A talking toy recognises picture cards by a printed code. This part receives the card under the slot in the roof and holds it before the sensors. Positions in mm: x from the middle, y backward, z up from the table.

- Card 54 x 0.5, its corners rounded to a radius of 4, standing upright on y 18.5. Its foot must rest at z 99.6. Children push it in by hand.
- The roof's funnel ends at z 111 with a 56 x 1.6 opening.
- The roof has two bosses that end at z 99.6, at (±20, 26), piloted for 2.2 screws from below.
- The sensor board stands in front, its rear face at y 14.8, with screw holes at x ±23, z 94.5. Its screws come from the front.
- Eight reflective infrared sensors look backward at z 103.4, 6.2 apart about the middle, and stand 1.7 off the board. Light from one must not reach the next.

Battery toy, used indoors, 100,000 made a year.

Reading depends on the distance between sensor and card, so one piece holds both. It is a narrow pocket in injection-moulded black ABS; black keeps stray infrared down.

The pocket is 54.4 mm wide and 1.3 mm deep, with 1.5 mm walls. That is loose enough for a bent card, so small wedges at both ends of the foot narrow it and bring a card back to the middle. The mouth flares to catch the card as it leaves the funnel. In width it opens to 55.4 mm, 0.3 mm a side less than the funnel, and there the card's round corners lead it in. The floor is 1.8 mm thick and sits directly under the roof's bosses, so a child's push goes into the screws.

The front wall has eight windows, 4.4 mm square. The 1.8 mm bars left between them screen each sensor from its neighbour.

Two bosses reach forward to the board's rear face and take its screws. Windows and screw pilots point the same way, so a single slide in the mould forms them all.

The model, in CadQuery:

```python
"""Card chute. Holds the card's foot before the sensors, and masks one from the next."""

import math
import cadquery as cq

DRAFT = 0.6  # degrees, on the walls, the pocket and the bosses
PILOT, CLEAR, BOSS = 1.8, 2.5, 4.8  # for 2.2 tapping screws
CARD_W = 54
CARD_H = 86
CARD_Y = 18.5
CARD_TOP = 185.6
CARD_Z = CARD_TOP - CARD_H
CHUTE_TOP, CHUTE_WALL, CHUTE_GAP, CHUTE_PLAY = 111, 1.5, 1.3, 0.4
CHUTE_SCREWS = [(20, 26), (-20, 26)]
CODE_BITS, CODE_PITCH, CODE_Z, CODE_WINDOW = 8, 6.2, 103.4, 4.4
BOARD_T = 1.6  # thickness of the sensor board
READER_Y = 13.2
READER_Z = 99
READER_HOLES = [(23, -4.5), (-23, -4.5)]


def rib(places, root, tip, size, draft=DRAFT):
    """Ribs or pockets from height root to height tip, of that size at the tip, with draft."""
    grow = 2 * abs(tip - root) * math.tan(math.radians(draft))
    one = (
        cq.Workplane("XY", origin=(0, 0, root))
        .rect(size[0] + grow, size[1] + grow)
        .workplane(offset=tip - root)
        .rect(*size)
        .loft(ruled=True)
    )
    return cq.Workplane("XY").pushPoints(places).eachpoint(one.val())


def both_sides(x, y):
    return [(x, y), (-x, y)]


CODE_XS = [(k - (CODE_BITS - 1) / 2) * CODE_PITCH for k in range(CODE_BITS)]
CHUTE_Z, READER_BOSS_L = CARD_Z - 1.8, 5.8

boss_z = READER_Z + READER_HOLES[0][1]
wedges = [place for s in (1, -1) for place in both_sides(CARD_W / 2 - 2, CARD_Y + s * (CHUTE_GAP / 2 + 0.55))]

chute = (
    rib([(0, CARD_Y)], CHUTE_Z, CHUTE_TOP, (CARD_W + CHUTE_PLAY + 2 * CHUTE_WALL, CHUTE_GAP + 2 * CHUTE_WALL))
    .cut(rib([(0, CARD_Y)], CHUTE_TOP, CARD_Z, (CARD_W + CHUTE_PLAY, CHUTE_GAP)))
    .cut(rib([(0, CARD_Y)], CHUTE_TOP, CHUTE_TOP - 1.5, (CARD_W + CHUTE_PLAY, CHUTE_GAP), 18))  # lead-in
    .union(rib(wedges, CARD_Z, CHUTE_TOP - 2, (1.2, 0.8), draft=2.5))  # they centre the card's foot
)

# screw ears, kept clear of the pocket
ears = (
    cq.Workplane("XY", origin=(0, 0, CHUTE_Z))
    .pushPoints([(x, y - 2.5) for x, y in CHUTE_SCREWS])
    .slot2D(5 + BOSS + 2.2, BOSS + 2.2, 90)
    .extrude(CARD_Z - CHUTE_Z)
    .cut(
        cq.Workplane("XY", origin=(0, CARD_Y + 1 - 10, CHUTE_Z - 1))
        .box(CARD_W, 10, CARD_Z - CHUTE_Z + 2, centered=(True, False, False))
    )
)
screw_holes = (
    cq.Workplane("XY", origin=(0, 0, CHUTE_Z))
    .pushPoints(CHUTE_SCREWS)
    .circle(CLEAR / 2)
    .extrude(CARD_Z - CHUTE_Z)
)
chute = chute.union(ears).cut(screw_holes)

bosses = rib(
    [(x, READER_Y + BOARD_T + READER_BOSS_L / 2) for x, _ in READER_HOLES],
    CHUTE_Z,
    boss_z - BOSS / 2,
    (BOSS - 0.3, READER_BOSS_L - 0.06),
)
pilots = (  # pilots for the reader board's screws
    cq.Workplane("XZ", origin=(0, READER_Y, 0))
    .pushPoints([(x, boss_z) for x, _ in READER_HOLES])
    .circle(PILOT / 2)
    .extrude(-BOARD_T - READER_BOSS_L - 1)
)
chute = chute.union(bosses).cut(pilots)

windows = (
    cq.Workplane("XZ", origin=(0, CARD_Y, 0))
    .pushPoints([(x, CODE_Z) for x in CODE_XS])
    .rect(CODE_WINDOW, CODE_WINDOW)
    .extrude(3)
    .edges("|Y")
    .fillet(0.5)
)
result = chute.cut(windows)
```
